Seven silicone hoses, 5 mm across, have to be held upright over a funnel so that six of them drip into it and the seventh, in the middle, rinses it. The part lies on an 8 mm deck over a 24 mm hole; take the hole's centre as datum. The funnel's bore is 19 mm and its outside 22.6 mm at the rim, and the rim lies 1 mm below the deck's top, so air has to get out past it. The deck has 3.4 mm holes at 28 mm to the left and right for screws from below. An upright panel stands 16 mm behind the centre. The hoses are pushed through by hand and must not slip under their own weight or a light tug. The liquids are watery food stocks, and the part is wiped clean. Ten machines a year need one each.

The funnel's bore sets the pattern. Six hoses on a 6.2 mm radius reach out to 8.7 mm, inside the bore's 9.5, and leave room for the seventh in the middle. At ten a year I print the part in PETG, flat on its base.

The holes are 4.7 mm, so each squeezes its 5 mm hose by 0.3 mm and holds it without a clamp. A 0.3 mm chamfer helps the hose in, and below it 1.5 mm of material stays between neighbouring holes.

The plate is 70 x 29 x 6 mm and clears the upright by 1.5 mm. A dish in the middle leaves a 3 mm floor, so the hoses are pushed through half the thickness. The ends keep the full 6 mm for two M3 threaded inserts in holes 5 mm deep, reached by screws from below.

A groove 4 mm wide and 1 high runs under the back edge. It connects the space over the funnel's rim to the room, so air can leave as liquid comes in.

The part in FreeCAD (millimetres):

```python
"""Hose guide."""

import math

import FreeCAD as App
import Part
from FreeCAD import Vector

CHANNELS = 6
INSERT_D = 4
LEAD_IN = 0.3
GUIDE_L, GUIDE_W, GUIDE_T, GUIDE_SCREW_X, GUIDE_HOLE = 70, 29, 6, 28, 5
GUIDE_FLOOR, DISH_D, GRIP_D, VENT_W, VENT_H = 3, 25, 4.7, 4, 1
FUNNEL_D = 22
FUNNEL_BORE = 19
BUNDLE_R = 6.2
PLUMBING = [
    (-46, 96, -65, -171, 150, (-9, 9, 203), (-92, -59, 158)),
    (-51, 71, 143, 151, 210, (-9, -3, 183), (-56, -58, 151)),
    (-71, 133, 166, -177, 270, (0, -6, 176), (-15, -51, 163)),
    (-62, 174, 110, -158, 330, (6, -3, 177), (25, -49, 179)),
    (-138, -123, 112, 118, 30, (6, 8, 185), (52, -52, 169)),
    (-132, -80, 22, -156, 90, (1, 12, 213), (86, -58, 161)),
]


def block(x, y, z):
    """A box between two x, two y and two z."""
    return Part.makeBox(x[1] - x[0], y[1] - y[0], z[1] - z[0], Vector(x[0], y[0], z[0]))


GUIDE_SCREWS = [(sx * GUIDE_SCREW_X, 0) for sx in (-1, 1)]

guide = block((-GUIDE_L / 2, GUIDE_L / 2), (-GUIDE_W / 2, GUIDE_W / 2), (0, GUIDE_T))
guide = guide.makeFillet(1, [e for e in guide.Edges if e.BoundBox.ZLength > GUIDE_T / 2])
guide = guide.cut(
    Part.makeCone(FUNNEL_BORE / 2, DISH_D / 2, GUIDE_T - GUIDE_FLOOR, Vector(0, 0, GUIDE_FLOOR))
)

grips = [(0, 0)]
for i in range(CHANNELS):
    angle = math.radians(PLUMBING[0][4] + i * 360 / CHANNELS)
    grips.append((BUNDLE_R * math.cos(angle), BUNDLE_R * math.sin(angle)))
for x, y in grips:
    bore = Part.makeCylinder(GRIP_D / 2, GUIDE_FLOOR - LEAD_IN, Vector(x, y, 0))
    lead_in = Part.makeCone(
        GRIP_D / 2, GRIP_D / 2 + LEAD_IN, LEAD_IN, Vector(x, y, GUIDE_FLOOR - LEAD_IN)
    )
    guide = guide.cut(bore.fuse(lead_in))

guide = guide.cut(block((-VENT_W / 2, VENT_W / 2), (FUNNEL_D / 2 - 1, GUIDE_W / 2), (0, VENT_H)))
for x, y in GUIDE_SCREWS:
    guide = guide.cut(Part.makeCylinder(INSERT_D / 2, GUIDE_HOLE, Vector(x, y, 0)))

result = guide.removeSplitter()
Part.show(result)
```
